This part ties a robot hand's wrist, four finger drives, thumb root and controller together. Datum: arm flange centre; x to the thumb side, z to the fingers, palm at -y; mm.

- Wrist socket, flange top at z 9: four M3 at ±19.5/±12.5. Its collar, x ±13.5 and y -13.5 to 17, rises to z 16; two M4 screws with 7 mm heads enter it from the back at x ±5.5, z 11.5.
- Finger axes: 36.5/0/205, 12.3/0/214, -15/0/207, -37.3/-1/198. The last two fan outward 7° and 8° and roll inward 8° and 10°. Housings: 19 wide, backs 17.3 behind axis; M2 at ±6.5/-25.5, locating hole 3.2 at -5.2/-12.
- Thumb root 6/-28/127.7, axis leaning 30° to the little finger. Two 21 x 4 bearings sit 16.2 to 24.2 below it, servo ears 32 below.
- Controller 46 x 68, holes ±19.5/±30.5 round 0/11.8/53.5.
- Cuff screws: z 31, y ±27.4. Cuff bore 69.6 x 59.6, with a lip under the frame at z 9. Its cable inlet, 15 wide at z 20 on the little finger's side, reaches in to x -24.8 and passes the frame as the cuff slides on from below.
- Back cover screws: x -22/24.8, z 150.
- Finger plugs, 12 x 2.4, pass sideways.

Loads: 10 N per fingertip, up to 92 beyond its axis; 0.8 N m from the thumb. Indoors, 40 a year.

The seats point in several directions, and 40 a year pays for no mould. Sintered PA12 makes them all in one piece.

Nylon is soft, so the stiffness comes from depth. A 3 mm back plate carries 2.6 mm ribs between the motors, of which the outer two reach forward to y -15.5 at the wrist. They get shallower toward the knuckles, where the bending moment falls. Windows of 6 x 16 mm in the ribs let the finger plugs through.

Behind the bearings the thumb's bracket is 28 mm wide and 6.6 mm thick, but the servo's pocket leaves 5.3 mm over nearly half that width. Taken as 5.3 mm all across, W = 28 x 5.3² / 6 = 131 mm³, so even 1 N m gives only 8 MPa. Two walls beside the servo make a channel of it.

The bearing seat is sintered 0.6 mm small and milled to 20.96 mm, a light press on the 21 mm rings. A small peg above each finger's screws locates its housing.

CAD program (CadQuery, mm):

```python
"""Palm frame. A channel from the wrist to the knuckles: a back plate, and ribs as deep as the shell allows."""

import cadquery as cq

THROUGH = 40  # length of a cut that goes right through
LEAD_IN = 0.3
FINGERS = {  # at, fan, roll
    "index": ((36.5, 0, 205), 0, 0),
    "middle": ((12.3, 0, 214), 0, 0),
    "ring": ((-15, 0, 207), -7, 8),
    "little": ((-37.3, -1, 198), -8, 10),
}
THUMB_ROOT = (6, -28, 127.7)  # where the swing and lift axes cross, so far forward that the thumb clears the palm in every pose
THUMB_TILT = -30  # of the swing axis
CLEAN_UP = 0.02  # the finished piece is drawn with this last cut still on it; for the blank that is sintered, set stock to 0.6 below
WORM_Y = 10.75  # from a finger's axis back to its motor's
MOTOR_W = 12
MOTOR_H = 10
LONG_CAN = 25
ENCODER_L = 8.5
CASE_BACK = 17.3
CAP_TOP = 10.5
CASE_END = -41
CASE_W = 19
FRAME_SCREW, FRAME_PEG, FRAME_SEAT = (6.5, -25.5), (-5.2, -12), (-8, -38)  # x, z; x, z; from z to z
PILOT = 1.75
HEAD_ROOM = 4.6
M2_CLEAR = 2.4
M2_INSERT = 3
SERVO_L = 23.6
SERVO_W = 11.6
SERVO_UP = 6.5
SERVO_EARS = (8.1, -20.1)
EAR_T = 1.6
HORN_REACH = 6
SWING_EARS_Z = -32
SWING_TURN = -65
RING_D = 21
RING_W = 4
RING_SEAT = 20.96
RING_Z = -24.2
RING_TOP = RING_Z + 2 * RING_W
DRUM_W = 28
DRUM_FROM = -19.5
BRACKET_D = 24.6
BRACKET_Z = -26.5
PLATE_T = 6
SPIGOT_W = 22
SPIGOT_H = 10
SPIGOT_SCREW_X = 5.5
SPIGOT_SCREW_Z = 11.5
WRIST_D = 34
WRIST_T = 3
WRIST_R = 4
WRIST_PLAY = 0.3
WRIST_WALL = 2.2
WRIST_NOTCH = (19, 10)
WRIST_SCREWS = [(x, y) for x in (-19.5, 19.5) for y in (-12.5, 12.5)]
M3_INSERT = 4
CUFF_A = 37.5
CUFF_B = 32.5
CUFF_WALL = 2.7
CUFF_SCREW_Z = 31
INLET_Z = 20
FRAME_BACK, FOOT_Z, FOOT_T, RAIL_X, RAIL_T, RAIL_FRONT = 20.3, PLATE_T + WRIST_T, 1.6, 23.5, 2.6, -15.5
FRAME_OUTLINE = [(21.5, FOOT_Z), (21.5, 100), (27, 116), (36, 140), (45, 166), (45, 197), (28, 197), (23, 206), (1, 206), (-5, 199), (-24, 197), (-30, 190), (-36, 188), (-36, 160), (-30, 140), (-23, 120), (-21.5, 100), (-21.5, FOOT_Z)]
FRAME_WINDOWS = [(0, 62, 20, 40), (-10, 106, 12, 22), (-9, 141, 12, 30), (12.5, 146, 12, 34)]  # x, z, width, height
RIBS = {  # the middle line (x, z) and the front edge (y, z) of each rib that runs between the motors up to the knuckles
    "right": ([(24.8, FOOT_Z), (24.8, 203)], [(RAIL_FRONT, FOOT_Z), (RAIL_FRONT, 38), (1, 68), (1, 112), (3.5, 120), (3.5, 160), (7.5, 172), (7.5, 192), (14, 203)]),
    "middle": ([(1.1, 90), (1.1, 203)], [(3.5, 90), (3.5, 160), (8.5, 172), (8.5, 192), (14, 203)]),
    "left": ([(-24.8, FOOT_Z), (-24.8, 92), (-20.2, 124), (-23.3, 166), (-26.3, 188)], [(RAIL_FRONT, FOOT_Z), (RAIL_FRONT, 90), (-4, 112), (-4, 130), (4.5, 150), (7.5, 168), (7.5, 180), (13, 188)]),
}
RIB_WAYS, RIB_WAY = {"right": (24.8, 10.5, 124), "middle": (1.1, 10.5, 121), "left": (-21.7, 8, 113)}, (6, 16)  # windows that pass a digit's plug
BACK_SCREWS, BRACKET_LOW = [(-22, 150), (24.8, 150)], 89.5  # x, z; the thumb's bracket stays above the controller
BOARD_T = 1.6
BOARD_Y = 11.8
BOARD_Z = 53.5
BOARD_HOLES = [(x, y) for x in (-19.5, 19.5) for y in (-30.5, 30.5)]
SHELL_WALL = 1.6


def pair(place):
    return [(-place[0], place[1]), place]


SWING_SERVO = cq.Location((0, 0, SWING_EARS_Z), (0, 0, 1), SWING_TURN)
THUMB_PLACE = cq.Location(THUMB_ROOT, (0, 1, 0), THUMB_TILT)
POST_Y = CUFF_B - CUFF_WALL - 0.3 - SHELL_WALL - 0.5  # faces on which the shells' lower edges lie


def knuckle_place(at, fan, roll):
    return cq.Location(at, (0, 1, 0), fan) * cq.Location((0, 0, 0), (0, 0, 1), roll)


def swing_bracket(stock):
    """Holds the swing servo and the cradle's bearings, in the frame of the thumb's root. Two walls beside the servo make a channel of it."""
    ears, deck, wall = SWING_EARS_Z + EAR_T, DRUM_FROM - 0.4, SERVO_W / 2 + 0.4
    back = CASE_BACK - THUMB_ROOT[1]  # to the frame's back plate
    plate = (
        cq.Workplane("XY", origin=(0, 0, BRACKET_Z))
        .polyline([(-DRUM_W / 2, 0), (DRUM_W / 2 - 0.5, 0), (11, 14), (11, back + 1), (-19, back + 1), (-19, 24)])
        .close()
        .extrude(deck - BRACKET_Z)
    )
    drum = cq.Workplane("XY", origin=(0, 0, BRACKET_Z)).circle(DRUM_W / 2).extrude(deck - BRACKET_Z)
    collar = cq.Workplane("XY", origin=(0, 0, deck)).circle(BRACKET_D / 2).extrude(RING_TOP - deck)

    # walls and screw posts, in the servo's frame
    top = BRACKET_Z - SWING_EARS_Z + 1
    near_wall = (
        cq.Workplane("XZ", origin=(0, -wall, 0))
        .polyline([(10, top), (9 - back, top), (9 - back, -7), (-8, -7), (10, EAR_T)])
        .close()
        .extrude(RAIL_T)
    )
    far_wall = (
        cq.Workplane("XZ", origin=(0, wall, 0))
        .polyline([(-2, top), (-back - 1, top), (-back - 1, -6), (-22, -6)])
        .close()
        .extrude(-RAIL_T)
    )
    ear_places = [(x, 0) for x in SERVO_EARS]
    posts = (
        cq.Workplane("XY", origin=(0, 0, EAR_T)).pushPoints(ear_places).circle(3.2).extrude(BRACKET_Z - ears + 0.5)
    )
    pilots = cq.Workplane("XY", origin=(0, 0, EAR_T)).pushPoints(ear_places).circle((PILOT - stock) / 2).extrude(5.5)
    # the servo floats until its horn has found the hub
    servo_room = cq.Workplane("XY", origin=(wall - SERVO_L - 0.8, 0, 0)).box(
        SERVO_L + 0.8, 2 * wall, SERVO_UP + 0.3, centered=(False, True, False)
    )
    # open under the bearings
    opening = (
        cq.Workplane("XY", origin=(0, 0, SERVO_UP))
        .circle(RING_D / 2 - 1.1)
        .extrude(RING_W)
        .intersect(
            cq.Workplane("XY", origin=(SERVO_W / 2 + 0.2 - SERVO_L, 0, SERVO_UP)).box(
                SERVO_L, 2 * wall + 0.6, RING_W, centered=(False, True, False)
            )
        )
    )

    # seat of the bearings with its lead-in, their shoulder, and the way for the horn
    bore, mouth = (RING_SEAT - stock) / 2, RING_SEAT / 2 + LEAD_IN
    shoulder, horn = RING_D / 2 - 1, HORN_REACH + 0.4
    bearings = (
        cq.Workplane("XZ", origin=(0, 0, RING_TOP))
        .polyline([
            (0, 0),
            (mouth, 0),
            (bore, bore - mouth),
            (bore, -2 * RING_W),
            (shoulder, -2 * RING_W),
            (shoulder, -2 * RING_W - 0.5),
            (horn, -2 * RING_W - 0.5),
            (horn, -2 * RING_W - 2.3),
            (0, -2 * RING_W - 2.3),
        ])
        .close()
        .revolve(360, (0, 0, 0), (0, 1, 0))
    )
    bracket = plate.union(drum).union(collar)
    for part in (near_wall, far_wall):
        bracket = bracket.union(part.val().moved(SWING_SERVO))
    for post in posts.solids().vals():
        bracket = bracket.union(post.moved(SWING_SERVO))
    bracket = bracket.cut(servo_room.val().moved(SWING_SERVO))
    for pilot in pilots.solids().vals():
        bracket = bracket.cut(pilot.moved(SWING_SERVO))
    return bracket.cut(opening.val().moved(SWING_SERVO)).cut(bearings)


def rib(middle, front):
    outline = [(x + RAIL_T / 2, z) for x, z in middle] + [(x - RAIL_T / 2, z) for x, z in middle[::-1]]
    side = [(CASE_BACK + 1, front[0][1]), (CASE_BACK + 1, front[-1][1])] + front[::-1]
    web = cq.Workplane("XZ", origin=(0, THROUGH, 0)).polyline(outline).close().extrude(2 * THROUGH)
    return web.intersect(cq.Workplane("YZ", origin=(-THROUGH, 0, 0)).polyline(side).close().extrude(2 * THROUGH))


stock = CLEAN_UP

bore = (CUFF_A - CUFF_WALL - 0.2, CUFF_B - CUFF_WALL - 0.2)
rail_out, wrist_top, (seat_top, seat_end) = RAIL_X + RAIL_T, 112, FRAME_SEAT

frame = cq.Workplane("XZ", origin=(0, FRAME_BACK, 0)).polyline(FRAME_OUTLINE).close().extrude(FRAME_BACK - CASE_BACK)
for x, z, width, height in FRAME_WINDOWS:
    frame = frame.cut(
        cq.Workplane("XZ", origin=(x, FRAME_BACK, z))
        .rect(width, height)
        .extrude(FRAME_BACK - CASE_BACK)
        .edges("|Y")
        .fillet(5)
    )
for middle, front in RIBS.values():
    frame = frame.union(rib(middle, front))

for way in (-1, 1):  # in the wrist the channel's corners are bevelled, inside the round shell
    corner = [(rail_out, 13), (rail_out, 16), (21.5, FRAME_BACK), (19, CASE_BACK), (RAIL_X, 13)]
    outside = [(rail_out, 16), (THROUGH, 16), (THROUGH, FRAME_BACK), (21.5, FRAME_BACK)]
    corner_top = wrist_top if way > 0 else RIBS["left"][0][1][1]
    frame = frame.union(
        cq.Workplane("XY", origin=(0, 0, FOOT_Z))
        .polyline([(way * x, y) for x, y in corner])
        .close()
        .extrude(corner_top - FOOT_Z)
    ).cut(
        cq.Workplane("XY", origin=(0, 0, FOOT_Z))
        .polyline([(way * x, y) for x, y in outside])
        .close()
        .extrude(100 - FOOT_Z)
    )

# a flange makes up for the depth that the swing servo takes from the right rib
frame = frame.union(
    cq.Workplane("YZ", origin=(RAIL_X, 0, 0))
    .polyline([(1, 68), (-6, 55), (-1.5, 55), (5, 67), (5, 112), (7, 120), (3.5, 120), (1, 112)])
    .close()
    .extrude(7)
)

# the thumb's bracket, cut off at the back plate and above the controller
frame = frame.union(
    cq.Workplane("XY", origin=(0, FRAME_BACK - 1 - 100, BRACKET_LOW))
    .box(100, 100, 100, centered=(True, False, False))
    .intersect(swing_bracket(stock).val().moved(THUMB_PLACE))
)

for x, y, z in RIB_WAYS.values():
    frame = frame.cut(
        cq.Workplane("YZ", origin=(x - RAIL_T - 0.4, y, z))
        .rect(*RIB_WAY)
        .extrude(2 * (RAIL_T + 0.4))
        .edges("|X")
        .fillet(2)
    )

# a seat for each finger
half, waist = CASE_W / 2 - 0.5, FRAME_SCREW[1] - 3.5
finger_seat = (
    cq.Workplane("XZ", origin=(0, CASE_BACK, 0))
    .polyline([(half, seat_top), (-half, seat_top), (-half, waist), (-2, seat_end), (2, seat_end), (half, waist)])
    .close()
    .extrude(CASE_BACK - FRAME_BACK)
)
case_room = cq.Workplane("XY", origin=(0, CASE_BACK - 30, CASE_END - 1)).box(
    CASE_W + 0.6, 30, CAP_TOP + 1 - CASE_END, centered=(True, False, False)
)
motor_room = cq.Workplane("XY", origin=(0, WORM_Y, CASE_END - LONG_CAN - ENCODER_L)).box(
    MOTOR_W + 1, MOTOR_H + 1, LONG_CAN + ENCODER_L, centered=(True, True, False)
)
screw_heads = (
    cq.Workplane("XZ", origin=(0, CASE_BACK + 2, 0)).pushPoints(pair(FRAME_SCREW)).circle(HEAD_ROOM / 2).extrude(-10)
)
screw_holes = (
    cq.Workplane("XZ", origin=(0, CASE_BACK + 2, 0)).pushPoints(pair(FRAME_SCREW)).circle(M2_CLEAR / 2).extrude(3)
)
finger_peg = cq.Solid.makeCone(1.5, 1.3, 1.5, cq.Vector(FRAME_PEG[0], CASE_BACK, FRAME_PEG[1]), cq.Vector(0, -1, 0))

places = [knuckle_place(*finger) for finger in FINGERS.values()]
for place in places:
    frame = frame.union(finger_seat.val().moved(place))
for place in places:
    for room in (case_room, motor_room, screw_heads, screw_holes):
        for solid in room.solids().vals():
            frame = frame.cut(solid.moved(place))
    frame = frame.union(finger_peg.moved(place))

# foot, on the wrist socket and the cuff's lip
frame = (
    frame.union(cq.Workplane("XY", origin=(0, 0, FOOT_Z)).ellipse(*bore).extrude(FOOT_T))
    .union(
        cq.Workplane("XY", origin=(0, 0, FOOT_Z))
        .pushPoints([(x * 1.04, y) for x, y in WRIST_SCREWS])
        .rect(9.4, 8)
        .extrude(7)
    )
    .cut(cq.Workplane("XY", origin=(0, 0, FOOT_Z)).pushPoints(WRIST_SCREWS).circle(M3_INSERT / 2).extrude(7))
)

# posts for the cuff's screws
for post in (
    [(-POST_Y, FOOT_Z), (-14, FOOT_Z), (-20.5, 25), (-20.5, CUFF_SCREW_Z + 4), (-POST_Y, CUFF_SCREW_Z + 4)],
    [(CASE_BACK, 20), (FRAME_BACK, 20), (POST_Y, CUFF_SCREW_Z - 4), (POST_Y, CUFF_SCREW_Z + 4), (CASE_BACK, CUFF_SCREW_Z + 4)],
):
    frame = frame.union(cq.Workplane("YZ", origin=(-3.6, 0, 0)).polyline(post).close().extrude(2 * 3.6))

# room for the wrist's collar and its screws
collar_front = SPIGOT_W / 2 + WRIST_PLAY + WRIST_WALL + 0.4
frame = frame.cut(
    cq.Workplane("XY", origin=(0, -collar_front, PLATE_T))
    .box(2 * collar_front, collar_front + WRIST_D / 2 + 0.4, SPIGOT_H + 0.5, centered=(True, False, False))
    .edges("|Z")
    .fillet(WRIST_R + 0.4)
).cut(
    cq.Workplane("XZ", origin=(0, CASE_BACK, 0))
    .pushPoints(pair((SPIGOT_SCREW_X, SPIGOT_SCREW_Z)))
    .circle(3.9)
    .extrude(-15)
)
for way in (-1, 1):
    frame = frame.cut(cq.Workplane("XZ", origin=(0, way * POST_Y, CUFF_SCREW_Z)).circle(1.75).extrude(way * 5.6))

# way up for the inlet and its leads, as the cuff slides on
frame = frame.cut(
    cq.Workplane("XY")
    .polyline([(-CUFF_A, -8.5), (-27.5, -8.5), (-27.5, -5), (-WRIST_NOTCH[0], -5), (-WRIST_NOTCH[0], 5), (-27.5, 5), (-27.5, 8.5), (-CUFF_A, 8.5)])
    .close()
    .extrude(INLET_Z + 6)
)

*screwed, pegged = BOARD_HOLES
frame = (
    frame.union(
        cq.Workplane("XZ", origin=(0, BOARD_Y, BOARD_Z))
        .pushPoints(BOARD_HOLES)
        .circle(2.7)
        .extrude(-(FRAME_BACK - BOARD_Y - 1.5))
    )
    .cut(cq.Workplane("XZ", origin=(0, BOARD_Y, BOARD_Z)).pushPoints(screwed).circle(PILOT / 2).extrude(-6))
    # no driver gets past the swing servo to this corner
    .union(
        cq.Solid.makeCone(
            1.05, 0.9, BOARD_T, cq.Vector(pegged[0], BOARD_Y, BOARD_Z + pegged[1]), cq.Vector(0, -1, 0)
        )
    )
)

frame = frame.union(
    cq.Workplane("XZ", origin=(0, FRAME_BACK, 0)).pushPoints(BACK_SCREWS).circle(3.2).extrude(6.5)
).cut(
    cq.Workplane("XZ", origin=(0, FRAME_BACK, 0)).pushPoints(BACK_SCREWS).circle(M2_INSERT / 2).extrude(5)
)

result = frame
```
